- Turns with a shaft and pushes a link down the rope to hold a safety lock open.
- Datum: the shaft's axis; x down the rope, y toward it.
- The shaft has a 17.9 mm square; with the lock open its flats lie 16.5 degrees off x. The square is 5.1 mm long.
- The link pivots at (-34.5, 86.5). Its edge is a 20 mm radius, whose centre must be held at (-7.5, 44.2) when open.
- To release, the shaft turns 45 degrees, in the sense from x toward y, away from the link; the link then swings up to 28 degrees and must not be held back.
- The link's toe passes 17 mm from the axis.
- Worst torque 111 Nm.
- 3,000 a year.

The shaft has to turn on after the link has stopped, so the lever only pushes and is never pinned to it. It is a finger with a round tip of 4 mm radius, 44 mm from the axis, which rolls and slides on the link's round edge.

A straight-sided finger would meet that edge about 3 mm too early on its flank. I hollow the side with a 13 mm radius, so that only the tip touches. The hub's radius is 16 mm, which clears the passing toe by 1 mm and leaves about 4 mm of steel at the corners of the square.

At 111 Nm the tip pushes with about 2.6 kN. At the weakest section behind it, about 10 mm deep and 5 mm thick, the bending stress is about 330 MPa.

C45 plate is laser cut, the 18 mm square is broached with 2.5 mm corners, and the lever is hardened for the sliding tip and coated with zinc flake.

The part in CadQuery (millimetres):

```python
"""Release lever, drawn square to the shaft's flats.

The origin is on the shaft's axis. With the lock open, x here lies 196.5 degrees
from the brief's x, in the sense from x toward y.
"""

from math import acos, atan2, cos, hypot, sin
import cadquery as cq

SHAFT_SQUARE = 18
HUB_CORNER = 2.5
LEVER_T = 5
LEVER_ANGLE = -65.5
LEVER_OUTLINE = [((0, 0), 16), ((28, -10), -13), ((44, 0), 4), ((22, 5), 14)]  # hub, throat, tip, back


def band(circles):
    """The outline of a band laid round circles (centre, radius), listed anticlockwise; a negative radius makes a hollow."""
    spans = []
    for ((ax, ay), ra), ((bx, by), rb) in zip(circles, circles[1:] + circles[:1]):
        dx, dy = bx - ax, by - ay
        out = atan2(dy, dx) - acos((ra - rb) / hypot(dx, dy))
        spans.append((
            (ax + ra * cos(out), ay + ra * sin(out)),
            (bx + rb * cos(out), by + rb * sin(out)),
        ))
    outline = cq.Workplane("XY").moveTo(*spans[0][0])
    for (_, end), (following, _) in zip(spans, spans[1:] + spans[:1]):
        outline = outline.lineTo(*end).tangentArcPoint(following, relative=False)
    return outline.close()


shaft = (
    cq.Workplane("XY")
    .rect(SHAFT_SQUARE, SHAFT_SQUARE)
    .extrude(LEVER_T)
    .edges("|Z")
    .fillet(HUB_CORNER)
)

lever = (
    band(LEVER_OUTLINE)
    .extrude(LEVER_T)
    .rotate((0, 0, 0), (0, 0, 1), LEVER_ANGLE)
    .cut(shaft)
)

result = lever
```
